Right half of a toy robot's body, screwed together by a child; 100,000 a year. Positions in mm are (rear, up) from the output axle; "out" is measured from the middle plane.
- Bearing for the 2.5 axle; firm seat for a 1.5 steel pin at (-4.0, 8.7).
- Motor, 6 x 12, in the middle plane: its axis passes through that pin and rises 18° rearward, front face 10.2 from the pin.
- Gear bridge pressed on at (-10.9, 0) and (11.6, 0.7).
- Four 2 x 6 screws from the cover, at -9.0 and 14.6 rear, -5.8 and 21.4 up.
- Head's 3 mm peg at (2.8, 22.6), ending 7.4 out, held by friction.
- Link with a 4.25 slot, pivoting at (0, 15.5), 15.2 to 19.9 out; a cap keeps it on, whose 2.0 peg, 2.7 long, is pushed into the end of the link's pivot pin.
- Crank disc turning 14.0 out; its 4.2 hub reaches in to 10.3 and needs a thrust face.
- 3.1 accessory pegs: both ends, 9.8 up, 12.9 out; underside, 9.5 rear, 12.0 out.

So many interfaces on one side plate call for injection moulding, and ABS gives both stiff posts and springy jaws. The plate is 33 x 35 mm and 1.5 thick, with a 3 mm rim. I draw everything along the axle: the accessory sockets are channels open toward the middle, so they need no side cores.

The axle bore is 2.6 mm, because more than 0.1 of play would let the gears drift apart. The steel pin's hole is 1.48, a press fit. A front stop, a spine and a rear saddle cradle the motor. Screw posts are 4.3 mm across with 1.65 pilots, and ribs brace them.

The head's socket is slit 7 mm deep into two jaws, whose flats stand 2.85 apart and pinch the 3 mm peg. The link's 4 mm pin rises from a raised ring, cored from behind to avoid a thick lump. Round the axle a cup reaches inward; its floor, 10.1 out, leaves the crank's hub 0.2 mm and takes its thrust.

The part in CadQuery (millimetres):

```python
"""Case."""

import cadquery as cq
from math import atan2, copysign, cos, radians, sin, sqrt, tan

WALL, RIB, LEAD = 1.5, 1.0, 0.3
DRAFT, STEEP = 0.6, 2.0  # on pins and ribs; on low rings and rims
FLOAT = 0.2
JOURNAL_PLAY = 0.1
PUSH = 0.05
GRIP = 2.9
EASE = 0.06
PIN_D = 4.0
PEG_D = 3.0
SCREW_L = 6.0
PILOT_D = 1.6
MARK_H, DOT_R = 0.3, 1.0
PLATE_L, PLATE_H, PLATE_R, PLATE_AT = 33.0, 35.0, 2.0, (2.8, 7.8)
OUTSIDE, RIM, RIM_WALL = 13.5, 3.0, 1.2
INSIDE, RIM_TOP = OUTSIDE - WALL, OUTSIDE - RIM
FRONT, REAR, BOTTOM = PLATE_AT[0] - PLATE_L / 2, PLATE_AT[0] + PLATE_L / 2, PLATE_AT[1] - PLATE_H / 2
SCREW_PITCH = (23.6, 27.2)
CORNERS = [(i, j) for i in (-1, 1) for j in (-1, 1)]
SCREWS = [(PLATE_AT[0] + i * SCREW_PITCH[0] / 2, PLATE_AT[1] + j * SCREW_PITCH[1] / 2) for i, j in CORNERS]
POST_D = 4.3
POST_TIP = 1.4
SCREW_SEAT = 2.5
POST_RIB_AT = 2.1
POST_RIB = (1.6, 1.15)
POST_RIB_TOP = -0.4
RIVET_D, RIVET_PITCH, RIVET_ROW, NO_RIVET = 1.3, (6.0, 6.4), 6, [(0, 3), (5, 3), (2, 0)]
SOCKET_R, SOCKET_L, SOCKET_Y, SOCKET_Z = 2.5, 5.3, 9.8, 12.9  # for accessories, at both ends
BASE_SOCKET_X, BASE_SOCKET_Z = 9.5, 12.0
CASE_PIN_AT, CASE_PIN_TIP, PLATE_MARK_AT = (0.0, 15.5), 20.1, (0.0, 9.7)
RING_D, RING_TOP, RING_BEVEL, RING_HOLLOW_D = 8.4, 15.0, 0.9, 6.0
RECESS, RECESS_GAP, CUP_BORE_D = 0.8, 0.6, 5.4
RECESS_BACK, CUP_D, CUP_FLOOR, CUP_LEAD = 0.6, 7.8, 10.1, 0.5
CUP_END = CUP_FLOOR - WALL
TILT_AT, TILT_SOCKET_D, TILT_SOCKET_Z = (PLATE_AT[0], 22.6), 5.3, 4.0
TILT_SLIT, TILT_SLIT_END, TILT_PINCH = 1.0, 11.0, 0.15
MODULE = 0.4
LAY_PINION_T = 10
AXLE_WHEEL_T = 38
CLOSER = 0.05  # under load the teeth part the gears by their journals' play, so the shafts stand a little close
CENTRES, LAY_ANGLE = MODULE * (LAY_PINION_T + AXLE_WHEEL_T) / 2 - CLOSER, 115
LAY_AT = (CENTRES * cos(radians(LAY_ANGLE)), CENTRES * sin(radians(LAY_ANGLE)))
OUTPUT_Z = -7.9
OVERHANG, END_FLOAT = 0.3, 0.15  # of a pinion past the wheel that it drives; between two gears
LAY_BOSS_D = 4.2
AXLE_D = 2.5
LAY_PIN_D = 1.5
LAY_TIGHT = 0.02
AXLE_BORE_D = AXLE_D + JOURNAL_PLAY
BRIDGE_POSTS = [(-10.9, 0.0), (11.6, 0.7)]
BRIDGE_POST_D = 4.0
BRIDGE_RIB_AT = 1.7
SPIGOT_D = 2.8
BRIDGE_FOOT = 1.6
BRIDGE_TOP = 6.7
MOTOR_D, MOTOR_L, MOTOR_FACE, MOTOR_SLOPE = 6.0, 12.0, 10.2, 18
MOTOR_END = MOTOR_FACE + MOTOR_L
CRADLE_W, CRADLE_T, CRADLE_GAP, CHEEK_L, SADDLE_LIP = 8.0, 1.2, 0.1, 3.2, 1.4
STOP_AT, CHEEK_AT, SADDLE_AT = MOTOR_FACE - 0.5, MOTOR_FACE + 0.9, MOTOR_END - 0.6
THROW = 5.0
DISC_D = 13.8
LOBE_D = 6.9
LOBE_BLEND = 1.5
CAP_PEG_D, CAP_PEG_L = 2.0, 2.7

# The three peg sockets of the side plate: X of each place points into the plate
SOCKET_PLACES = [((FRONT, SOCKET_Y, -SOCKET_Z), 0), ((REAR, SOCKET_Y, -SOCKET_Z), 180),
                 ((BASE_SOCKET_X, BOTTOM, -BASE_SOCKET_Z), 90)]


def turned(*outline):
    """The solid that an outline of (radius, z) sweeps about Z."""
    return cq.Workplane("XZ").polyline(outline).close().revolve(360, (0, 0, 0), (0, 1, 0))


def spun(body, angle):
    """The body turned about Z."""
    return body.rotate((0, 0, 0), (0, 0, 1), angle)


def pin(d, root, tip, draft=DRAFT, lead=LEAD):
    """A post along Z, d across at its root, with a lead-in at its tip."""
    way, r = copysign(1, tip - root), d / 2 - abs(tip - root) * tan(radians(draft))
    end = [(r, tip - way * lead), (r - lead, tip)] if lead else [(r, tip)]
    return turned((0, root), (d / 2, root), *end, (0, tip))


def bore(d, mouth, floor, draft=0.0, lead=LEAD):
    """A cored hole along Z, d across at its mouth, with a lead-in there."""
    way, r = copysign(1, floor - mouth), d / 2 - abs(floor - mouth) * tan(radians(draft))
    start = [(d / 2 + lead, mouth), (d / 2, mouth + way * lead)] if lead else [(d / 2, mouth)]
    return turned((0, mouth), *start, (r, floor), (0, floor))


def push_bore(d, mouth, floor):
    """A hexagonal hole along Z whose flats grip a round peg d across, with a lead-in."""
    way, r = copysign(1, floor - mouth), (d - PUSH) / 2
    hole = cq.Workplane("XY", origin=(0, 0, mouth)).polygon(6, 2 * r / cos(radians(30))).extrude(floor - mouth)
    lead_end = mouth + 2 * way * LEAD
    return spun(hole, 30).union(turned((0, mouth), (r + LEAD, mouth), (r - LEAD, lead_end), (0, lead_end)))


def cap_seat(mouth, floor):
    """The hole in a pin's end: it grips a cap's peg, and goes on as a plain core."""
    end = mouth + copysign(CAP_PEG_L + FLOAT, floor - mouth)
    return push_bore(CAP_PEG_D, mouth, end).union(bore(CAP_PEG_D - 2 * LEAD, end, floor, STEEP, lead=0))


def rib(length, width, root, tip, draft=DRAFT):
    """A drafted block along Z, length by width at its root."""
    return cq.Workplane("XY", origin=(0, 0, root)).rect(length, width).extrude(tip - root, taper=draft)


def rivet(z, way=1):
    """A mock rivet head on the face at z."""
    r, h = RIVET_D / 2, RIVET_D / 3
    ball, half = (r**2 + h**2) / (2 * h), atan2(h, r)
    middle = (ball * sin(half), z + way * (h - ball + ball * cos(half)))
    return (
        cq.Workplane("XZ")
        .moveTo(0, z)
        .lineTo(r, z)
        .threePointArc(middle, (0, z + way * h))
        .close()
        .revolve(360, (0, 0, 0), (0, 1, 0))
    )


def crank_block(z, height, grow):
    """The crank's outline, grown all round, as a block that stands on z."""
    disc, lobe = DISC_D / 2 + grow, LOBE_D / 2 + grow
    # The centre of the blend between disc and lobe, and where it touches them
    x = -((disc + LOBE_BLEND) ** 2 - (lobe + LOBE_BLEND) ** 2 + THROW**2) / (2 * THROW)
    y = sqrt((disc + LOBE_BLEND) ** 2 - x**2)
    on_disc, on_lobe = disc / (disc + LOBE_BLEND), lobe / (lobe + LOBE_BLEND)
    disc_x, disc_y = x * on_disc, y * on_disc
    lobe_x, lobe_y = -THROW + (x + THROW) * on_lobe, y * on_lobe
    return (
        cq.Workplane("XY", origin=(0, 0, z))
        .moveTo(disc_x, disc_y)
        .threePointArc((disc, 0), (disc_x, -disc_y))
        .tangentArcPoint((lobe_x, -lobe_y), relative=False)
        .threePointArc((-THROW - lobe, 0), (lobe_x, lobe_y))
        .tangentArcPoint((disc_x, disc_y), relative=False)
        .close()
        .extrude(height)
    )


def trough(r, length, depth):
    """A round-bottomed shape along X whose straight sides run depth along Z."""
    return (
        cq.Workplane("YZ")
        .moveTo(-r, 0)
        .lineTo(-r, depth)
        .lineTo(r, depth)
        .lineTo(r, 0)
        .threePointArc((0, -r), (-r, 0))
        .close()
        .extrude(length)
    )


def tray_block(length, height, r, depth, draft):
    """A drafted block with round corners, from the rim's top outward."""
    outline = cq.Sketch().rect(length, height).vertices().fillet(r)
    return cq.Workplane("XY", origin=(*PLATE_AT, -RIM_TOP)).placeSketch(outline).extrude(-depth, taper=draft)


def tilt_bore(mouth, floor):
    """The hole for a tilt peg: two flats that pinch it run right down to the floor, so that the core draws out."""
    return (
        bore(PEG_D + EASE, mouth, floor, DRAFT, lead=0)
        .intersect(rib(PEG_D - TILT_PINCH, 2 * PEG_D, mouth, floor))
        .union(pin(PEG_D + 2 * LEAD, mouth, mouth + copysign(2 * LEAD, floor - mouth), draft=45, lead=0))
    )


def side_plate(axle_hole):
    """The tray, its sockets, the link's pin and the axle's hole."""
    plate = tray_block(PLATE_L, PLATE_H, PLATE_R, RIM, DRAFT).faces("<Z").edges().fillet(0.4)
    plate = plate.cut(
        tray_block(PLATE_L - 2 * RIM_WALL, PLATE_H - 2 * RIM_WALL, PLATE_R - RIM_WALL, RIM - WALL, STEEP)
    )

    # The outline that the crank is lined up with, and the cup whose floor takes the thrust of its hub
    plate = plate.union(crank_block(-INSIDE, RECESS_BACK, RECESS_GAP + RIB)).union(pin(CUP_D, -INSIDE, -CUP_END))
    envelope = rib(PLATE_L, PLATE_H, -RIM_TOP, -CASE_PIN_TIP).translate(PLATE_AT)
    for at, angle in SOCKET_PLACES:  # the sockets end flush with the drafted rim
        socket = spun(trough(SOCKET_R, SOCKET_L, -RIM_TOP - at[2]), angle).translate(at)
        plate = plate.union(socket.intersect(envelope))
    plate = (
        plate.cut(crank_block(-OUTSIDE, RECESS, RECESS_GAP))
        .cut(bore(CUP_BORE_D, -(OUTSIDE - RECESS), -CUP_FLOOR, DRAFT))
        .cut(bore(axle_hole, -CUP_END, -CUP_FLOOR, lead=CUP_LEAD))
    )

    # The link's pin on its thrust pad, which is hollow from inside
    plate = (
        plate.union(pin(RING_D, -OUTSIDE, -RING_TOP, draft=STEEP, lead=RING_BEVEL).translate(CASE_PIN_AT))
        .cut(bore(RING_HOLLOW_D, -INSIDE, -(RING_TOP - WALL), STEEP, lead=0).translate(CASE_PIN_AT))
        .union(pin(PIN_D - 2 * LEAD, -(RING_TOP - WALL), -(INSIDE + LEAD), STEEP).translate(CASE_PIN_AT))
        .union(pin(PIN_D, -RING_TOP, -CASE_PIN_TIP).translate(CASE_PIN_AT))
        .cut(cap_seat(-CASE_PIN_TIP, -OUTSIDE).translate(CASE_PIN_AT))
    )
    plate = plate.union(cq.Workplane("XY", origin=(*PLATE_MARK_AT, -OUTSIDE)).circle(DOT_R).extrude(-MARK_H))

    # Mock rivets round the edge, but for the three places that sockets and crank take
    last = RIVET_ROW - 1
    ring = [(i, j) for i in range(RIVET_ROW) for j in range(RIVET_ROW) if {i, j} & {0, last} and (i, j) not in NO_RIVET]
    for i, j in ring:
        at = (PLATE_AT[0] + (i - last / 2) * RIVET_PITCH[0], PLATE_AT[1] + (j - last / 2) * RIVET_PITCH[1])
        plate = plate.union(rivet(-OUTSIDE, -1).translate(at))

    # The socket is slit into two jaws, which the head's peg spreads: their spring keeps the tilt
    return (
        plate.union(pin(TILT_SOCKET_D, -INSIDE, -TILT_SOCKET_Z, lead=0).translate(TILT_AT))
        .cut(tilt_bore(-TILT_SOCKET_Z, -(TILT_SLIT_END + 0.5)).translate(TILT_AT))
        .cut(rib(TILT_SLIT + 0.15, TILT_SOCKET_D + 0.4, -TILT_SOCKET_Z, -TILT_SLIT_END).translate(TILT_AT))
    )


def motor_room(d, start, end):
    return cq.Workplane("YZ", origin=(start, 0, 0)).circle(d / 2).extrude(end - start)


def motor_cradle(root):
    """A front stop between two cheeks, a spine and a rear saddle, with the motor along X."""
    cradle = rib(CRADLE_T, CRADLE_W, root, -CRADLE_GAP).translate((STOP_AT, 0))
    for way in (-1, 1):
        cheek = rib(CHEEK_L, CRADLE_T, root, -CRADLE_GAP)
        cradle = cradle.union(cheek.translate((CHEEK_AT, way * (CRADLE_W - CRADLE_T + 0.1) / 2)))
    return (
        cradle.union(rib(MOTOR_L, CRADLE_T, root, -MOTOR_D / 2 + 0.4).translate((STOP_AT + MOTOR_L / 2, 0)))
        .union(rib(CRADLE_T, CRADLE_W + SADDLE_LIP, root, -CRADLE_GAP).translate((SADDLE_AT, SADDLE_LIP / 2)))
        .cut(motor_room(MOTOR_D, MOTOR_FACE, MOTOR_END + 1))
        .cut(motor_room(MOTOR_D - 1, MOTOR_FACE - 2, MOTOR_FACE))
    )


def make_case():
    root = -INSIDE
    case = side_plate(AXLE_BORE_D).union(spun(motor_cradle(root), MOTOR_SLOPE).translate(LAY_AT))

    # Screw posts, each with two ribs
    for (i, j), at in zip(CORNERS, SCREWS):
        post_rib = rib(*POST_RIB, root, POST_RIB_TOP)
        post = (
            pin(POST_D, root, POST_TIP)
            .union(post_rib.translate((i * POST_RIB_AT, 0)))
            .union(spun(post_rib, 90).translate((0, j * POST_RIB_AT)))
        )
        pilot = bore(PILOT_D + 0.05, POST_TIP, SCREW_SEAT - SCREW_L - 1, DRAFT, lead=0.2)
        case = case.union(post.translate(at)).cut(pilot.translate(at))

    # Posts for the bridge, and the lay pin's seat
    for at in BRIDGE_POSTS:
        post = pin(BRIDGE_POST_D, root, BRIDGE_FOOT, lead=0)
        for way in (-1, 1):
            post_rib = rib(*POST_RIB, root, BRIDGE_FOOT - FLOAT, draft=0.5)
            post = post.union(spun(post_rib, 90).translate((0, way * BRIDGE_RIB_AT)))
        post = post.union(pin(SPIGOT_D, BRIDGE_FOOT, BRIDGE_FOOT + GRIP, draft=0, lead=0.2))
        post = post.union(pin(SPIGOT_D - 0.6, BRIDGE_FOOT + GRIP, BRIDGE_TOP - LEAD, draft=STEEP))
        case = case.union(post.translate(at))
    top = OUTPUT_Z - OVERHANG - END_FLOAT
    case = case.union(pin(LAY_BOSS_D, root, top).translate(LAY_AT))
    case = case.cut(bore(LAY_PIN_D - LAY_TIGHT, top, root).translate(LAY_AT))

    # Open toward the middle, so that they need no side core
    for at, angle in SOCKET_PLACES:
        core = rib(2 * (SOCKET_L - RIB), 2 * SOCKET_R, -RIM_TOP, -CASE_PIN_TIP, draft=1).translate((0, 0, -at[2]))
        channel = trough(PEG_D / 2, SOCKET_L, -RIM_TOP - at[2]).intersect(core)
        case = case.cut(spun(channel, angle).translate(at))
    return case


result = make_case()
```
